- Outer half of a toy robot's left arm, which a child swings by hand.
- Datum: the shoulder's centre in the joint plane; measure forward, down and outward.
- Shoulder collar: a square peg, 10.0 mm at the joint and 9.2 at its tip, 6 outward. A 5.4 mm bore in it starts 0.8 outward; a 2.3 mm screw comes up it to 7.2.
- Inner half: 3.0 mm holes at 10.9 forward, 15.5 and 26.3 down, and at 3.0 forward, 15.5 down. A 2.3 mm screw comes through at 32.6 forward, 20.9 down, and ends 5.9 outward. Round it is a recess, 4.8 wide and 0.8 deep.
- Barrel piece, axis 20.9 down: flange 23.4 in diameter, 42.9 to 44.2 forward, with a 2.4 mm keyway facing outward; then 21.6 in diameter.
- Load: 30 N sideways, 56 forward.
- 200,000 a year.

Pushed sideways at its end, the arm twists at the elbow with 30 N x 57 mm = 1.7 N m. As two halves free to slide on each other, a 13 mm tube with 1.3 mm walls would see about 80 MPa of shear; as one closed tube it sees 6. So three dowels of 2.8 mm, 1.8 mm high, stand at the elbow and enter the inner half's holes. They are cored hollow.

The collar's square fits a tapered socket with a 1.1 mm sleeve, tied to the round shoulder by five ribs. The sleeve takes the bending, and the screw only pulls the central boss down on the collar. The boss lands before the taper can tighten, so the square keeps 0.1 mm of play on each side.

Further forward, a 4.6 mm boss takes the second screw and stands 0.8 mm into the inner half. A ring rib behind the barrel flange and the turned-in front edge trap the barrels, and a 2 mm key stops them turning.

The half is injection moulded in orange ABS and parted on the joint. Studs, a cap and a raised guard decorate the outside.

CAD program (CadQuery, mm):

```python
"""Left arm outer. From the shoulder's centre in the joint plane, x points rearward, y up and z outward."""

import cadquery as cq
from math import atan2, cos, radians, sin, tan

WALL = 1.3
DRAFT, LOW_DRAFT, CONE = 1, 0.6, 3  # CONE is the draft of a ring whose axis lies in the parting
ARM_COVE = 0.4
PLAY = 0.2  # running clearance and end float
FIT = 0.1  # between mouldings that only locate each other
LEAD_IN = 0.3
RELIEF = 0.5  # height of raised panels and ridges
PILOT = 1.9
BOSS = 4.6
SPIGOT = 0.8  # a boss enters the well of the other half by so much
KEY_W = 11
KEY_R = 4
KEY_TAPER = 4
KEY_FLOOR = 0.8
KEY_SOCKET, KEY_SLEEVE, SLEEVE_RIBS = 7.8, 1.1, range(-30, 211, 60)
FOREARM_Z = -20.9
DRUM_R, DRUM_W, DRUM_CAP_R, DRUM_CAP_X = 11.3, 14.4, 6.5, 10.5
CAP_RIM, CAP_RISE = 1.4, 1.2  # of the cap on the shoulder
STUD_R, STUD_H, STUD_ANGLES = 3.4, 1.8, range(-15, 211, 45)
UPPER_ARM_R, UPPER_ARM_Y, ELBOW_R = 6.6, 1.5, 8.5
GATLING_ARM = ((8, 7.4, 0), (12, 9.9, 8), (16, 11, 0), (30, 13.7, 90), (43, 14.2, 2), (46, 12.6, 0))  # how far forward, radius, blend
CUFF_Y, ARM_SCREW_Y = 17.5, -32.6
DOWEL, DOWEL_H, DOWEL_CORE, DOWEL_CORE_DEPTH, DOWEL_BOSS = 3, 1.8, 1, 2.5, 3.8
DOWEL_OFF, FOREARM_DOWEL_Y, ELBOW_DOWEL_Y = 5.4, -10.9, -3  # how far off the forearm's axis; a pair at its root, and one inside the bend
GUARD_Y, GUARD_SIZE, GUARD_OUT = -15, (9, 13), 12.4
CLUSTER_R, CLUSTER_FLANGE, CLUSTER_Y = 10.8, 11.7, 42.9

BARREL_AXIS = cq.Plane(origin=(0, FOREARM_Z, 0), xDir=(0, 1, 0), normal=(0, 0, 1))  # x is the radius, y runs forward along the axis
ABOVE = cq.Workplane("XY").box(400, 400, 200, centered=(True, True, False))


def slope(height, draft=DRAFT):
    return abs(height) * tan(radians(draft))


def oblong(x0, x1, y0, y1, r=0):
    return [(x0, y0, r), (x1, y0, r), (x1, y1, r), (x0, y1, r)]


def around(at, wide, high, r=0):
    return oblong(at[0] - wide / 2, at[0] + wide / 2, at[1] - high / 2, at[1] + high / 2, r)


def outline(corners, inset=0, level=0):
    """A polygon (u, v, radius), anticlockwise, with round corners, moved inward by inset."""
    points, ends = [cq.Vector(u, v, level) for u, v, _ in corners], []
    for k, (point, (*_, radius)) in enumerate(zip(points, corners)):
        come, go = (point - points[k - 1]).normalized(), (points[(k + 1) % len(points)] - point).normalized()
        turn = atan2(come.cross(go).z, come.dot(go))
        inward = cq.Vector(-(come + go).y, (come + go).x, 0).normalized()
        point = point + inward * (inset / cos(turn / 2))
        way = 1 if turn > 0 else -1
        r = max(radius - way * inset, LEAD_IN) if radius else 0
        reach = r * abs(tan(turn / 2))
        ends.append((point - come * reach, point + inward * (way * r * (1 / cos(turn / 2) - 1)), point + go * reach))
    edges = []
    for arc, following in zip(ends, ends[1:] + ends[:1]):
        if (arc[0] - arc[2]).Length > 1e-6:
            edges.append(cq.Edge.makeThreePointArc(*arc))
        edges.append(cq.Edge.makeLine(arc[2], following[0]))
    return cq.Wire.assembleEdges(edges)


def block(corners, root, tip, inset=0, edge=0, draft=DRAFT):
    """A drafted block that has the outline at the level root and narrows toward tip; inset gives the room inside it."""
    tip -= inset
    sections = [outline(corners, inset, root), outline(corners, inset + slope(tip - root, draft), tip)]
    body = cq.Workplane(obj=cq.Solid.makeLoft(sections, True))
    if edge:
        body = body.edges(">Z").fillet(edge - inset)
    return body


def turned(profile, plane="XZ"):
    """A profile (r, z) turned about the plane's y axis."""
    return cq.Workplane(plane).polyline(profile).close().revolve(360, (0, 0, 0), (0, 1, 0))


def post(at, d, root, tip, draft=LOW_DRAFT):
    """A drafted round post, or the pin that cores a hole, of diameter d at its tip."""
    profile = [(0, root), (d / 2 + slope(tip - root, draft), root), (d / 2, tip), (0, tip)]
    return turned(profile).translate((at[0], at[1], 0))


def pilot(at, start, end):
    """The drafted hole that a tapping screw cuts its thread in."""
    mouth = PILOT / 2
    profile = [
        (0, start),
        (mouth + LEAD_IN, start),
        (mouth, start + LEAD_IN),
        (mouth - slope(end - start, LOW_DRAFT), end),
        (0, end),
    ]
    return turned(profile).translate((at[0], at[1], 0))


def inside_corners(shape):
    """The edges along which two faces meet in a sharp inside corner."""
    corners = []
    for edge in shape.Edges():
        faces = edge.ancestors(shape, "Face").Faces()
        if len(faces) != 2:
            continue
        middle = edge.positionAt(0.5)
        first, second = (face.normalAt(middle) for face in faces)
        # beside an inside corner, a step out of one face leads into the material behind the other
        if first.cross(second).Length > 0.2 and shape.isInside(middle + (first - second).normalized() * 0.01):
            corners.append(edge)
    return corners


def coved(room, r):
    """A room with a cove wherever two of its walls meet."""
    walls = ABOVE.cut(room).solids().val()
    return ABOVE.cut(walls.fillet(r, inside_corners(walls)))


def domed_cap(r, root, top):
    """A round cap with a flat rim and a shallow dome."""
    rim, dome_r = top - CAP_RISE, r - CAP_RIM
    half_angle = atan2(CAP_RISE, dome_r)
    sphere_r = dome_r / sin(2 * half_angle)
    return (
        cq.Workplane("XZ")
        .moveTo(0, top)
        .threePointArc((sphere_r * sin(half_angle), top - sphere_r * (1 - cos(half_angle))), (dome_r, rim))
        .lineTo(r - LEAD_IN, rim - PLAY)
        .lineTo(r, root)
        .lineTo(0, root)
        .close()
        .revolve(360, (0, 0, 0), (0, 1, 0))
    )


def flange_rib(inner, flange, start, end, plane):
    """A ring rib inside a shell that is parted along its axis; it runs from start to end at the radius of the flange that it holds."""
    (r0, grow0), (r1, grow1) = ((r, (r - flange) * tan(radians(CONE))) for r in (inner, 22))
    return turned([(r0, start - grow0), (r1, start - grow1), (r1, end + grow1), (r0, end + grow0)], plane)


def forearm(rows, inset):
    """The rows of a forearm turned about its axis, moved inward by inset."""
    rear, front = ((-9, y + way * slope(r + 9, CONE), 0) for (y, r, _), way in ((rows[0], -1), (rows[-1], 1)))
    corners = [rear, *((r, y, blend) for y, r, blend in rows), front]
    profile = cq.Sketch().face(outline(corners, inset)).push([(50, 0)]).rect(100, 200, mode="i")
    return cq.Workplane(BARREL_AXIS).placeSketch(profile).revolve(360, (0, 0, 0), (0, 1, 0))


def arm_body(rows, inset=0):
    """The half of an arm that lies on +z."""
    drum = post((0, 0), 2 * (DRUM_R - FIT - inset), -1, DRUM_W / 2 - inset, DRAFT).edges(">Z").fillet(2.2 - inset)
    path = (
        cq.Workplane("XY")
        .moveTo(UPPER_ARM_Y, -6)
        .lineTo(UPPER_ARM_Y, FOREARM_Z + ELBOW_R)
        .tangentArcPoint((-ELBOW_R, -ELBOW_R))
        .lineTo(-15, FOREARM_Z)
    )
    upper_arm = cq.Workplane("XZ", origin=(UPPER_ARM_Y, -6, 0)).circle(UPPER_ARM_R - inset).sweep(path)
    return (
        drum.union(upper_arm)
        .union(forearm(rows, inset))
        .union(block(around((GUARD_Y, FOREARM_Z), *GUARD_SIZE, 3), 3, GUARD_OUT, inset, edge=1.6, draft=2))
        .union(domed_cap(DRUM_CAP_R - inset, 0, DRUM_CAP_X - inset))
        .intersect(ABOVE)
    )


def key_socket():
    """The blind hole for the collar's tapered square."""
    wall = around((0, 0), KEY_W, KEY_W, KEY_R)
    sections = [outline(wall, slope(z + DRUM_W / 2, KEY_TAPER) - FIT, z) for z in (0, KEY_SOCKET)]
    return cq.Workplane(obj=cq.Solid.makeLoft(sections))


def key_sleeve():
    """The sleeve round that hole, and the ribs that tie it to the drum; they end just short of the seam."""
    wall = around((0, 0), KEY_W, KEY_W, KEY_R)
    levels = ((FIT, 0), (DRUM_CAP_X, slope(DRUM_CAP_X)))
    sleeve = cq.Solid.makeLoft([outline(wall, slope(DRUM_W / 2, KEY_TAPER) - FIT - KEY_SLEEVE - grow, z) for z, grow in levels])
    rib = block(oblong(KEY_W / 2, DRUM_R, -KEY_SLEEVE / 2, KEY_SLEEVE / 2), DRUM_W / 2, RELIEF, draft=LOW_DRAFT)
    return rib.newObject([sleeve, *(rib.rotate((0, 0, 0), (0, 0, 1), angle).val() for angle in SLEEVE_RIBS)])


def at_dowels(body):
    """A copy at each dowel, turned so that its boss, drawn toward -x, runs into the forearm's wall, or from the bend to the next boss."""
    places = ((FOREARM_DOWEL_Y, -DOWEL_OFF, 90), (FOREARM_DOWEL_Y, DOWEL_OFF, -90), (ELBOW_DOWEL_Y, DOWEL_OFF, 0))
    return body.newObject(
        [body.rotate((0, 0, 0), (0, 0, 1), turn).translate((y, FOREARM_Z + off, 0)).val() for y, off, turn in places]
    )


rows = GATLING_ARM
screw = (ARM_SCREW_Y, FOREARM_Z)

# the room inside, less the posts and the rib that traps the flange of the barrels
ring = flange_rib(CLUSTER_R - 1, CLUSTER_FLANGE, CLUSTER_Y - FIT - WALL, CLUSTER_Y - FIT, BARREL_AXIS)
key = block(oblong(-rows[-1][0], 1 - CLUSTER_Y, FOREARM_Z - 1, FOREARM_Z + 1), 15, CLUSTER_R + FIT)
half = DOWEL_BOSS / 2
dowel_boss = block(
    oblong(FOREARM_DOWEL_Y - ELBOW_DOWEL_Y - half, half, -half, half, half - PLAY), 0, GUARD_OUT, draft=-LOW_DRAFT
)
posts = post(screw, BOSS, 16, 0).add(key_sleeve()).add(at_dowels(dowel_boss))
room = arm_body(rows, WALL).cut(posts.add(ring).add(key))

arm = arm_body(rows)
stud = (
    cq.Workplane("XY")
    .sphere(STUD_R, angle1=0)
    .rotate((0, 0, 0), (0, 0, 1), 180)
    .translate((DRUM_R + STUD_H - STUD_R, 0, 0))
)
for angle in STUD_ANGLES:
    arm = arm.union(stud.rotate((0, 0, 0), (0, 0, 1), angle))

cuff = rows[2][1] + (rows[3][1] - rows[2][1]) * (CUFF_Y - rows[2][0]) / (rows[3][0] - rows[2][0])
bead = [(cuff - 1, CUFF_Y - 0.8), (cuff + LEAD_IN, CUFF_Y - 0.4), (cuff + RELIEF, CUFF_Y + 0.4), (cuff - 1, CUFF_Y + 1.2)]
arm = arm.union(turned(bead, BARREL_AXIS).intersect(ABOVE))

# the opening that the barrels stand in
mouth_r, mouth_y = CLUSTER_R + FIT, rows[-1][0] - 2
arm_mouth = turned([(0, mouth_y), (mouth_r, mouth_y), (mouth_r, 60), (0, 60)], BARREL_AXIS)
arm = arm.cut(coved(room, ARM_COVE)).cut(arm_mouth).cut(key_socket())

result = (
    arm.union(post(screw, BOSS, 0, -SPIGOT, draft=0))
    .union(post((0, 0), BOSS, KEY_SOCKET, KEY_FLOOR))
    .cut(pilot(screw, -SPIGOT, 11))
    .cut(pilot((0, 0), KEY_FLOOR, DRUM_CAP_X - 2))
    .union(at_dowels(post((0, 0), DOWEL - 2 * FIT, 0, -DOWEL_H)))
    .cut(at_dowels(post((0, 0), DOWEL_CORE, -DOWEL_H, DOWEL_CORE_DEPTH)))
)
```
